- Carries the rotor and propeller of a small outrunner motor, at 20,000 rpm loaded and 34,000 rpm unloaded.
- Heights are from the motor's mounting face.
- Bearings, 4 mm bore: 0.2 to 4.2 and 7.6 to 11.6. The upper one is in place when the shaft comes in from above; the lower one goes on last, from below. Only their inner rings, 5.6 across, may be touched.
- Rotor hub: bore 5, from 13.2 to 20.
- On it sit a propeller 8.5 high, a washer of 2 and an M5 lock nut 5 high, which needs full thread right through.
- Below the face there is a hole 8 wide and 4 deep.
- Loads: 8 N upward thrust, and side blows when a blade hits something.
- 1,200 a year.

Blade strikes, not thrust, size this shaft. The moment peaks at the upper bearing's centre, 14.7 mm below the middle of the propeller's hub. With 4 mm of steel yielding at 900 MPa, it takes about 385 N there; mild steel would bend at about 100 N. Hence 42CrMo4, turned, quenched and tempered, with its seats ground.

The upper seat is 4.00 mm, a light press fit. Below it the journal is 3.99 mm, so the last bearing slides on. A 5.2 mm collar rests on the upper inner ring. A groove of 3.2 mm under the lower bearing takes an E-clip, which carries the thrust through a shim.

A 7 mm flange sits under the rotor hub, so the nut clamps hub and propeller against it and doesn't load the bearings. The hub seat is 5.02 mm for a press fit. The M5 thread starts at 28 and the shaft ends at 36.3, which leaves 0.3 mm of full thread above the nut.

CAD program (build123d, mm):

```python
"""Shaft."""

from build123d import *

TUBE_TOP = 11.6
BEARING_BORE = 4
BEARING_W = 4
LOWER_BEARING_Z = 0.2
UPPER_BEARING_Z = TUBE_TOP - BEARING_W
JOURNAL_D = BEARING_BORE - 0.01  # the shaft is a light press fit in the upper bearing; below it, it is ground smaller and slides in the lower one
BELL_ROOF = 13.2
BOSS_TOP = 20
PROP_SHAFT_D = 5
SHAFT_PRESS = 0.02
SHAFT_TOP = 36.3
THREAD_CHAMFER = 0.5
FLANGE_D, FLANGE_T, COLLAR_D, SHAFT_END = 7, 0.9, 5.2, -1.9
SHIM_T = 0.3
CLIP_T = 0.6
CLIP_GROOVE_D = 3.2
CLIP_Z = LOWER_BEARING_Z - SHIM_T - CLIP_T  # clear of the foot, so that it slides in from the side; the shim is picked for 0.05 of end play
LEAD_IN = 0.3


def turned(*profile):
    """The section of a round piece about z, from its (radius, height) corners."""
    with BuildSketch(Plane.XZ) as section:
        with BuildLine():
            Polyline(*profile, close=True)
        make_face()
    return section.sketch


journal, seat, stem = JOURNAL_D / 2, (PROP_SHAFT_D + SHAFT_PRESS) / 2, PROP_SHAFT_D / 2
groove_top = CLIP_Z + CLIP_T
with BuildPart() as shaft:
    revolve(turned((0, SHAFT_END), (journal - LEAD_IN, SHAFT_END), (journal, SHAFT_END + LEAD_IN),
                   (journal, CLIP_Z - 0.05), (CLIP_GROOVE_D / 2, CLIP_Z - 0.05), (CLIP_GROOVE_D / 2, groove_top), (journal, groove_top),
                   (journal, UPPER_BEARING_Z - LEAD_IN), (BEARING_BORE / 2, UPPER_BEARING_Z), (BEARING_BORE / 2, TUBE_TOP),
                   (COLLAR_D / 2, TUBE_TOP), (COLLAR_D / 2, BELL_ROOF - FLANGE_T), (FLANGE_D / 2, BELL_ROOF - FLANGE_T),
                   (FLANGE_D / 2, BELL_ROOF), (seat, BELL_ROOF), (seat, BOSS_TOP - 0.5), (stem, BOSS_TOP - 0.2),
                   (stem, SHAFT_TOP - THREAD_CHAMFER), (stem - THREAD_CHAMFER, SHAFT_TOP), (0, SHAFT_TOP)), Axis.Z)

result = shaft.part
```
